In the elbow of a robot arm this part must end the swing at ±146° by striking a plastic buffer, with up to about 11 kN in a runaway. It sits on a reducer's flange, the datum face, round a 72 mm body; the reducer's eight M5 screws (82 mm circle, first at 22.5°) and two 5 mm hardened dowels (same circle, 90° and 270°) pass through it. The other arm leaves a 120 mm round space up to 11 mm from that face, then a track between radii 40 and 60 mm up to 33 mm, where the buffers show their faces at ±154° between radii 46 and 60; a 4 mm gauge pin at radius 48, coming from the track's far end, must find the zero position. We need 800 a year, for indoor service.

The buffers stand at ±154° and must be met at ±146°, so the striking lug is 8° to each side of zero. It runs from radius 41 to 59 and up to 32 mm, which leaves 1 mm to the track's walls and end.

The force acts about 11.5 mm above the lug's root, whose section is about 18 × 14 mm: 11,000 × 11.5 / 580 = 218 MPa. That is under half of the yield of 7075-T6. The ring is turned from tube, and its rim is then milled down to 10 mm except at the lug.

The M5 heads are sunk 5 mm, as only 1 mm is free above the ring. The blow's moment, 11 kN × 52.5 mm = 578 N m, puts 7.0 kN on each dowel; with half the direct force that makes 8.9 kN, or 455 MPa of shear in a hardened pin. A slot 4 mm wide and deep across the lug's top takes the gauge pin.

The part in OpenSCAD (millimetres):

```openscad
// J2 stop ring.

$fn = 200;
eps = 0.01;

LEAD_IN = 0.5;
SCREW_CLEAR = 5.5;
SCREW_SINK = 10;  // diameter of the counterbores

// the reducer
GEAR_PCD = 82;
GEAR_BODY = 72;
GEAR_BOLTS = 8;

// the stop
STOP_LUG = 8;  // half angle of the lug
STOP_TRACK = 20;  // width of its track
STOP_THICK = 22;
STOP_POCKET = 120;
LUG_GAP = 1;
STOP_RING_D = STOP_POCKET - 2 * LUG_GAP;
STOP_RING_T = 10;
STOP_RING_SEAT = 5;
STOP_RING_PLAY = 0.1;
STOP_DOWEL = 5;  // two of them take the blow past the reducer's screws
ZERO_PIN = 4;
ZERO_DEPTH = 4;

// The diameter inside the stop's track.
stop_middle = STOP_POCKET - 2 * STOP_TRACK;

r = STOP_RING_D / 2;
bore = (GEAR_BODY + STOP_RING_PLAY) / 2;
rim = stop_middle / 2 + LUG_GAP;
top = STOP_RING_T + STOP_THICK;

function polar(radius, angle) = [radius * cos(angle), radius * sin(angle)];

// The turned section of the stop ring; its rim is milled down but for the lug.
module stop_ring_section() {
    polygon([
        [rim, top], [rim, STOP_RING_SEAT], [bore, STOP_RING_SEAT],
        [bore, LEAD_IN], [bore + LEAD_IN, 0], [r, 0], [r, top]
    ]);
}

// What is milled off the rim, all round but for the lug.
module rim_cut() {
    translate([0, 0, STOP_RING_T])
        linear_extrude(STOP_THICK + 1)
            difference() {
                circle(r + 1);
                polygon([[0, 0], polar(2 * r, -STOP_LUG), polar(2 * r, STOP_LUG)]);
            }
}

module screw_hole() {
    translate([0, 0, -1])
        cylinder(d = SCREW_CLEAR, h = STOP_RING_T + 2);
    translate([0, 0, STOP_RING_SEAT])
        cylinder(d = SCREW_SINK, h = STOP_RING_T - STOP_RING_SEAT + 1);
}

difference() {
    rotate_extrude() stop_ring_section();
    rim_cut();

    // slot for the zero pin, across the top of the lug
    translate([0, -ZERO_PIN / 2, top - ZERO_DEPTH])
        cube([STOP_RING_D, ZERO_PIN, ZERO_DEPTH + eps]);

    for (k = [0 : GEAR_BOLTS - 1])
        rotate(22.5 + 360 * k / GEAR_BOLTS)
            translate([GEAR_PCD / 2, 0, 0])
                screw_hole();

    for (angle = [90, 270])
        rotate(angle)
            translate([GEAR_PCD / 2, 0, -1])
                cylinder(d = STOP_DOWEL, h = STOP_RING_T + 2);
}
```
